- An actuator in a prosthetic hand pulls two fingers by one line, 0.6 mm thick. This part sits on the rod's end and turns the line back on itself.
- If one finger is stopped, the line must run round so that the other finger goes on.
- Datum: the rod's cross eye, 3.1 mm; the rod is 6 mm across and ends 3 mm beyond the eye.
- Both line ends run back past the actuator's case, which is 15 mm wide and centred on the rod. They mustn't touch it. The tightest guide, the index finger's, lies 10 mm beyond the case and 8 mm to the side of the rod's axis.
- The neighbouring yoke comes as near as 21 mm, centre to centre.
- Front to back there is room for 6 mm before the rod's axis and 7 mm behind it.
- Pull: 40 N on the rod, 20 mm of travel, with friction kept low.
- Twenty a year.

A pulley would slide more easily, but it needs an axle and bearing in a space 21 mm wide. The line only slides when the fingers meet an object unevenly, so a fixed, polished saddle will do. At a friction of 0.1, half a turn splits 40 N into about 23 and 17 N.

The case sets the radius. With the groove's floor at 7.9 mm, the line's inner edge leaves the yoke 0.4 mm outside the case. The body is then 19.6 mm wide, which leaves over 1 mm to the next yoke. The groove is 1.2 mm wide, and a 1.1 mm hole at each end keeps a slack line from jumping out. The index finger's line leans in toward its guide, and passes the case's far end with only 0.2 mm. A printed guide can err by as much, so it must move 0.5 mm outward before the palm is made.

Aluminium 6061 mills quickly and takes a polish; nylon would be cut by the line. The rod enters a 6.1 mm bore 7 mm deep. An M3 screw passes the eye into the back, where the wall is thicker than at the front (3.65 against 1.25 mm) to give the screw its hold.

CAD program (CadQuery, mm):

```python
"""Line yoke. One line runs from a finger, round this saddle, to its neighbour: when one is stopped, it slides, and the other goes on closing."""

import math

import cadquery as cq

CHAMFER = 0.3
CLEAR_D = {2: 2.2, 2.2: 2.6, 2.5: 2.9, 3: 3.4}
YOKE_R, YOKE_TOP, YOKE_FRONT, YOKE_BACK, YOKE_BORE, YOKE_DEPTH = 9.8, 3.5, -4.3, 6.7, 6.1, 7
SADDLE_R, SADDLE_W, SADDLE_END, SADDLE_CUTTER, FAIRLEAD_X, FAIRLEAD_D = 7.9, 1.2, 10, 8, 8.4, 1.1


def groove_end(r, side):
    a = math.radians(SADDLE_END)
    return (side * r * math.cos(a), -r * math.sin(a))


outer_r = SADDLE_R + SADDLE_CUTTER
groove = (
    cq.Workplane("XZ")
    .moveTo(*groove_end(SADDLE_R, -1))
    .threePointArc((0, -SADDLE_R), groove_end(SADDLE_R, 1))
    .tangentArcPoint(groove_end(outer_r, 1), relative=False)
    .threePointArc((0, -outer_r), groove_end(outer_r, -1))
    .tangentArcPoint(groove_end(SADDLE_R, -1), relative=False)
    .close()
    .extrude(SADDLE_W / 2, both=True)
)

yoke = (
    cq.Workplane("XZ", origin=(0, YOKE_FRONT, 0))
    .moveTo(-YOKE_R, 0)
    .lineTo(-YOKE_R, YOKE_TOP)
    .lineTo(YOKE_R, YOKE_TOP)
    .lineTo(YOKE_R, 0)
    .threePointArc((0, -YOKE_R), (-YOKE_R, 0))
    .close()
    .extrude(YOKE_FRONT - YOKE_BACK)
    .cut(groove)
    .faces(">Z")
    .workplane(origin=(0, 0, 0))
    .cskHole(YOKE_BORE, YOKE_BORE + 2 * CHAMFER, 90, depth=YOKE_DEPTH)
    .cut(cq.Workplane("XZ").circle(CLEAR_D[3] / 2).extrude(-YOKE_FRONT))
    .cut(cq.Workplane("XZ").circle(3 / 2).extrude(-YOKE_BACK))
    .faces(">Z")
    .workplane(origin=(0, 0, 0))
    .pushPoints([(FAIRLEAD_X, 0), (-FAIRLEAD_X, 0)])
    .cskHole(FAIRLEAD_D, FAIRLEAD_D + 2 * CHAMFER, 90, depth=YOKE_DEPTH)
)

result = yoke
```
